For interference contrast a microscope needs a polarising filter, the analyser, above the objective; for bright field it must be out of the way. Design the slide that carries it across the arm. The light axis is the origin, with x to the right.

- Slot: runs left to right through the arm, 30 mm wide and 3.2 mm deep. It is open on top until the illuminator is bolted over it.
- Arm: its sides are about 30 mm from the axis.
- Light opening in the arm: 22 mm.
- Analyser: round glass, 22 mm across and up to 2.5 mm thick. It may not rub on the slot.
- Two positions, analyser or free opening, each found by feel against a stop. The slide must not come out or get lost.
- A 4 mm felt plug in the slot's floor, 20 mm right and 12.7 mm behind the axis, holds it where it is left.
- Moved by fingers with 1 to 3 N. No stray reflections. 400 a year.

The slide is one flat piece of 3 mm 5052 sheet, laser-cut and anodised black against reflections. In the 3.2 mm slot it moves freely, and the felt plug gives the drag.

Two 22.3 mm holes lie 26 mm apart, which leaves a 3.7 mm web between them. One holds the cemented analyser, the other stays empty for bright field. The glass is thinner than the sheet, so it sits inside the hole and clear of the slot's floor.

Because the slot is open from above during assembly, the slide can have a wide head at each end. The middle is 29.6 mm wide and runs in the slot; the heads are 38 mm wide and stop against the arm's sides. The shoulders lie 30.3 mm to the right and 56.3 mm to the left of the analyser, so the stroke is 56.3 − 30.3 = 26 mm, the same as the holes' spacing. Once the illuminator is on, the slide cannot be pulled out.

The right head is 17.7 mm long for the fingers. The left one is only a 5 mm stop.

The model, in CadQuery:

```python
"""Analyser slider."""

import cadquery as cq

ANALYSER_TRAVEL = 26

left = -30.3 - ANALYSER_TRAVEL
half = [(48, 19), (30.3, 19), (30.3, 14.8), (left, 14.8), (left, 19), (left - 5, 19)]

result = (
    cq.Workplane("XY")
    .polyline(half + [(x, -y) for x, y in half[::-1]])
    .close()
    .extrude(3)
    .edges("|Z and (<X or >X)")
    .fillet(2)
    .faces(">Z")
    .workplane(origin=(0, 0, 0))
    .pushPoints([(0, 0), (-ANALYSER_TRAVEL, 0)])
    .hole(22.3)
)
```
